On a bomb disposal robot's head, one piece must carry a disruptor's clamp, a camera block and a hook for bag handles, 40 a year; sizes count from the tilt axis, forward and up. The tilting flange has a 12 mm pilot, four M3 threads on the axes of a 21 mm circle, a 4 mm pin on it 45° up and rearward, and needs a 5 mm stop pin 17 mm forward; the clamp takes two M5 screws 42 and 30 forward and 5 up, with 4 mm pins 11 above and below them at 36 forward, and the camera block two M3 screws 84 and 56 forward and 28.5 up, with 3 mm pins at 91 and 48. Camera and barrel must stay in line after they have been taken off, and clamp or hook, which needs an opening of about 50 mm and, at its tip, a 5 mm pin that keeps handles from slipping off, carries 5 kg outdoors.

Clamp, camera and hook can share one plane with the flange, so a single flat plate does the job and keeps camera and barrel on one face. It is laser-cut from 8 mm 6061. That thickness gives the alignment pins 4 to 5 mm of seat. Pilot and pin holes are reamed in one set-up, because their places decide whether the camera looks along the barrel.

A stem 34 mm wide rises from the flange to the hook, a rearward arm 14 mm deep and 59 long over an opening 51 high. 5 kg near its tip is 49 N × 52 mm, which bends the arm at 10 MPa and leaves plenty for a snagged bag. The inner corner is rounded to 8 mm. A narrow arm, 12 mm high, reaches forward along the camera block.

Two more M3 holes take clips for the leads. The edges are tumbled, since hands and cables pass them.

The model, in CadQuery:

```python
"""Tool plate. From the tilt axis x runs rearward, so forward is -x, and y up; the flange bears at z = 0, clamp and camera block at z = -8."""

import math
import cadquery as cq

CLEAR = {2: 2.4, 3: 3.4, 4: 4.5, 5: 5.5, 6: 6.6}
EDGE = 0.5  # lead-in chamfer
DOWEL_FIT = 0.02
PIN_SEATS, PIN_SLIPS = ({d: round(d + way * DOWEL_FIT, 2) for d in (3, 4, 5, 6)} for way in (-1, 1))
AIM_SHAFT = 12
AIM_PCD = 21
AIM_STOP_D = 5
AIM_STOP_R = 17
TILT_STOP_ANGLES = {"Head": 180, "Overview": 120}
AIM_DOWEL_ANGLE = 45
TOOL_T, HOOK_TOP, HOOK_W, HOOK_TIP, HOOK_LEG = 8, 99, 14, 52, -34
EYE_FRONT = -98
EYE_Y = 38
EYE_SCREWS = (-84, -56)
CLAMP_Y = 5
CLAMP_SCREWS = (-42, -30)
CLAMP_DOWELS, EYE_DOWELS = [(-36, CLAMP_Y + y) for y in (-11, 11)], (-91, -48)  # they keep barrel and camera in line
CLIP_AT = (-17, 78)
SOCKET_CLIP_AT = (-22, 54)


def polar(radius, angle):
    return (radius * math.cos(math.radians(angle)), radius * math.sin(math.radians(angle)))


EYE_SCREW_Y = EYE_Y - 9.5

low, tip = HOOK_TOP - HOOK_W, HOOK_TIP + HOOK_W / 2

# (x, y, corner radius)
outline = [(16, -16, 14), (16, 14, 10), (0, 34, 10), (0, low, 8), (tip, low, 6.9), (tip, HOOK_TOP, 6.9), (-18, HOOK_TOP, 10), (HOOK_LEG, 72, 10), (HOOK_LEG, 35, 5),
           (EYE_FRONT + 3, 35, 4), (EYE_FRONT + 3, 23, 4), (-49, 23, 5), (-49, -16, 8)]

part = cq.Workplane("XY").polyline([(x, y) for x, y, _ in outline]).close().extrude(-TOOL_T)
for x, y, radius in outline:
    part = part.edges(cq.selectors.NearestToPointSelector((x, y, -TOOL_T / 2))).fillet(radius)

# flange holes
part = (
    part.faces(">Z").workplane(origin=(0, 0, 0))
    .cskHole(AIM_SHAFT, AIM_SHAFT + 2 * EDGE, 90)
    .polarArray(AIM_PCD / 2, 0, 360, 4).hole(CLEAR[3])
    .pushPoints([polar(AIM_PCD / 2, AIM_DOWEL_ANGLE)]).hole(PIN_SLIPS[4])
    .pushPoints([polar(AIM_STOP_R, TILT_STOP_ANGLES["Head"])]).hole(PIN_SEATS[AIM_STOP_D])
)

part = (
    part.faces(">Z").workplane(origin=(0, 0, 0))
    .pushPoints([(x, EYE_SCREW_Y) for x in EYE_SCREWS]).hole(CLEAR[3])
    .pushPoints([(x, CLAMP_Y) for x in CLAMP_SCREWS]).hole(CLEAR[5])
    .pushPoints([(HOOK_TIP, HOOK_TOP - HOOK_W / 2)]).hole(PIN_SEATS[5])
    .pushPoints(CLAMP_DOWELS).hole(PIN_SEATS[4])
    .pushPoints([(x, EYE_SCREW_Y) for x in EYE_DOWELS]).hole(PIN_SEATS[3])
    .pushPoints([CLIP_AT, SOCKET_CLIP_AT]).hole(3)
)

result = part
```
